This part couples the drive shaft of a farm carrier's rubber track to its sprocket, and must let the sprocket run free on it when uncoupled with a spanner, so that a dead machine can be towed. Distances count from the sprocket's outer web face, which is machined to 100 mm diameter. Inward from there the sprocket has a 45 mm bore, 26.5 mm long; in its face are four tapped M10 holes on a 76 mm circle. The shaft is 30 mm in diameter, from a fixed collar 27 mm inward to 36.5 mm outward, where an M20 thread with washer and nut follows. It holds a key 8 x 7 x 56, sunk 4 mm, with its middle 5 mm outward. Peak torque is 225 N m, in mud and water. We need 240 a year.

Torque comes in by the key and leaves by four bolts, and the sprocket needs a plain journal for towing. One turned piece of S355 does all three. The barrel is 44.92 mm in the 45 mm bore, a running fit once greased. It is 27 mm long against the sprocket's 26.5, so the shaft nut clamps the hub against the collar and leaves the sprocket 0.5 mm free.

The flange is 98 mm across and 10 thick, with 11 mm holes for the M10 bolts. With these out, the sprocket turns and the hub stands still.

The hub is 64 mm long, to cover the whole key and end 0.5 mm beyond the shaft's seat. At 225 N m the key presses with 15,000 N on 48 x 3 mm, or 104 MPa, well under yield. The keyway is broached right through. Barrel and bore are turned in one holding, so that the sprocket runs true.

The part in CadQuery (millimetres):

```python
"""Drive hub. With the four bolts out, the sprocket turns free on its greased barrel, and the machine can be pushed or towed without power. z runs inward, and the sprocket's outer web face lies at z = -150.5"""

import math
import cadquery as cq

TRACK_X = 337.5  # middle of a track
SPROCKET_WEB = 14
SPROCKET_BOSS_Z = 19.5
DRIVE_HUB_D, DRIVE_HUB_L, DRIVE_FLANGE_D, DRIVE_FLANGE_T, DRIVE_PCD = 45, 64, 98, 10, 76
BEARING_6206 = (30, 62, 16)
SPROCKET_KEY = (8, 7, 56, 4, 3.3)
HULL_X = 200
HULL_SIDE_T = 6
CLEAR = {3: 3.4, 4: 4.5, 5: 5.5, 6: 6.6, 8: 9, 10: 11, 12: 13.5}

HULL_INSIDE = HULL_X - HULL_SIDE_T
SPROCKET_Z = HULL_INSIDE - TRACK_X
SPROCKET_HUB_Z = (SPROCKET_Z + SPROCKET_BOSS_Z + 0.5 - DRIVE_HUB_L, SPROCKET_Z + SPROCKET_BOSS_Z + 0.5)
DRIVE_FLANGE_Z = (SPROCKET_Z - SPROCKET_WEB / 2 - DRIVE_FLANGE_T, SPROCKET_Z - SPROCKET_WEB / 2)


def chamfered(profile):
    """A turned profile of (diameter, z) with its chamfers, given as (diameter, z, size), drawn out."""
    points = []
    for k, (d, z, *size) in enumerate(profile):
        for d2, z2, *_ in (profile[k - 1], profile[(k + 1) % len(profile)]) if size else ():
            share = size[0] / math.hypot((d2 - d) / 2, z2 - z)
            points.append((d + (d2 - d) * share, z + (z2 - z) * share))
        points += [] if size else [(d, z)]
    return points


def half_section(profile):
    return cq.Workplane("XZ").polyline([(d / 2, z) for d, z in chamfered(profile)]).close()


DRIVE_HUB = [(BEARING_6206[0], SPROCKET_HUB_Z[0], 0.5), (DRIVE_HUB_D, SPROCKET_HUB_Z[0], 0.5), (DRIVE_HUB_D, DRIVE_FLANGE_Z[0]), (DRIVE_FLANGE_D, DRIVE_FLANGE_Z[0], 0.5), (DRIVE_FLANGE_D, DRIVE_FLANGE_Z[1], 0.5),
             (DRIVE_HUB_D - 0.08, DRIVE_FLANGE_Z[1]), (DRIVE_HUB_D - 0.08, SPROCKET_HUB_Z[1], 0.8), (BEARING_6206[0], SPROCKET_HUB_Z[1], 0.5)]

base = cq.Workplane("XY", origin=(0, 0, SPROCKET_HUB_Z[0]))
keyway = base.box(BEARING_6206[0] / 2 + SPROCKET_KEY[4], SPROCKET_KEY[0], DRIVE_HUB_L, centered=(False, True, False))
bolt_holes = base.polarArray(DRIVE_PCD / 2, 45, 360, 4).circle(CLEAR[10] / 2).extrude(DRIVE_HUB_L)

hub = half_section(DRIVE_HUB).revolve(360, (0, 0, 0), (0, 1, 0)).cut(keyway).cut(bolt_holes)

result = hub
```
